- Sets the flow to two water jets by a quarter turn, from fully open to nearly shut. A small flow when shut is welcome, as it spares the pump.
- Datum: shaft axis, z = 0 at the pool wall's face, z toward the pool; mm.
- Turns in a barrel of radius 38.5 at z = −167, narrowing at 0.6° to a roof at z = −82. Water enters from the open end at z = −167.
- Two passages leave the barrel left and right, from z = −167 to −117. Each spans from 53° below the horizontal to 34° above.
- Shaft: 12 across, knurled, its end at z = −96.
- Stops under the roof: a rib at radius 26, 5 deep, with a 120° gap. Seen from the pool, the gap runs from 15° below the horizontal on the right, up and over to 15° past the top.
- A 34 × 2.5 rubber ring must drag in a collar of 38.9 bore near z = −85.
- Up to 1.6 bar across it when shut; chlorinated water, 30 °C.
- Yearly need: 2,000.

When shut, 1.6 bar on a 52 × 50 passage pushes each vane outward with about 416 N. That asks for a stiff plastic, so the part is moulded in glass-filled PP, and a 3.6 web ties the two vanes together across the middle.

It is a drum with 4 mm walls and two windows. Each vane covers about 115°, so it laps the passage's lower edge by some 3 mm. The windows left between them are about 40 wide and lie within the passages' width when open. A gap of 0.6 to the barrel keeps the drum free and lets the wanted leak through, estimated at a tenth of the flow.

Six holes in the roof put the same pressure on both its sides, so it is not driven along the shaft. A 30° lug in the 120° gap gives the 90° turn. The ring's seat is 34.6 across, which squeezes it by 14 %. The hub is moulded undersize and drilled to 11.9, so the knurled shaft presses in tight.

CAD program (CadQuery, mm):

```python
"""Throttle."""

from math import cos, radians, sin, tan
import cadquery as cq

DRAFT = 0.6
SLOPE = tan(radians(DRAFT))
WALL = 4
FLOOR = -167
CHANNEL_TOP = -113
BARREL_R = 38.5
BARREL_TOP = -78
SPINDLE_D = 12
SPINDLE_END = -96
THROTTLE_R = BARREL_R - 0.6
THROTTLE_TOP = BARREL_TOP - 10
VANE_SPAN = 112
LUG_R = 26
LUG_SPAN = 30
DRAG_SEAT = 17.3
DRAG_Z = THROTTLE_TOP + 2.9


def polar(r, angle, y=0):
    return r * cos(radians(angle)), y + r * sin(radians(angle))


def turned(*corners, sweep=360):
    """A solid about Z from the corners (r, z) of its section."""
    return cq.Workplane("XZ").polyline(corners).close().revolve(sweep, (0, 0), (0, 1))


def peg(d, z0, z1):
    """A drafted boss or core pin, d across at z0 and narrowing toward z1."""
    return turned((0, z0), (d / 2, z0), (d / 2 - abs(z1 - z0) * SLOPE, z1), (0, z1))


def rib(r, thick, z0, z1):
    """A drafted rib along Y, of this thickness at its root z0."""
    tip = thick / 2 - abs(z1 - z0) * SLOPE
    return (
        cq.Workplane("XZ")
        .polyline([(-thick / 2, z0), (thick / 2, z0), (tip, z1), (-tip, z1)])
        .close()
        .extrude(r, both=True)
    )


def lug(root, height, start, sweep, r=LUG_R):
    """A curved, drafted rib about Z."""
    tip = 1.6 - abs(height) * SLOPE
    return turned(
        (r - 1.7, root), (r + 1.7, root), (r + tip, root + height), (r - tip, root + height), sweep=sweep
    ).rotate((0, 0, 0), (0, 0, 1), start)


top, skirt, end = THROTTLE_TOP, CHANNEL_TOP - WALL + 2, FLOOR + 0.5
throttle = peg(2 * THROTTLE_R, end, top).cut(peg(2 * (THROTTLE_R - WALL), end, top - 3.5))

# two windows leave two vanes
window = (
    cq.Workplane("XY", origin=(0, 0, end))
    .polyline([(5, 0), polar(60, VANE_SPAN / 2 - 90), (60, 0), polar(60, 90 - VANE_SPAN / 2)])
    .close()
    .extrude(skirt - end, taper=DRAFT)
)
throttle = throttle.cut(window).cut(window.rotate((0, 0, 0), (0, 0, 1), 180))

# a web ties the vanes together against the pump's pressure
throttle = throttle.union(rib(THROTTLE_R - 2, 3.6, top - 3.5, end))

# seat of the friction ring
throttle = throttle.union(
    turned(
        (14.5, top),
        (19, top),
        (19, DRAG_Z - 1.3),
        (DRAG_SEAT + 0.02, DRAG_Z - 1.3),
        (DRAG_SEAT - 0.02, top + 5.4),
        (14.6, top + 5.4),
    )
)
throttle = throttle.union(peg(19, top, BARREL_TOP - WALL - 0.2))  # thrust face
throttle = throttle.union(peg(19, top - 3.5, SPINDLE_END - 5))

# the spindle is pressed home
throttle = throttle.cut(
    cq.Workplane("XY", origin=(0, 0, SPINDLE_END))
    .circle((SPINDLE_D - 0.1) / 2)
    .extrude(BARREL_TOP - SPINDLE_END)
)
throttle = throttle.union(lug(top, 5, 90 - LUG_SPAN / 2, LUG_SPAN))

# these holes put the same pressure on both sides of the roof
for r, count, d in ((12, 2, 4), (28.5, 4, 7)):
    pin = peg(d, top, top - 3.5).val()
    throttle = throttle.cut(
        cq.Workplane("XY").polarArray(r, 45, 360, count).eachpoint(lambda loc: pin.moved(loc))
    )

result = throttle
```
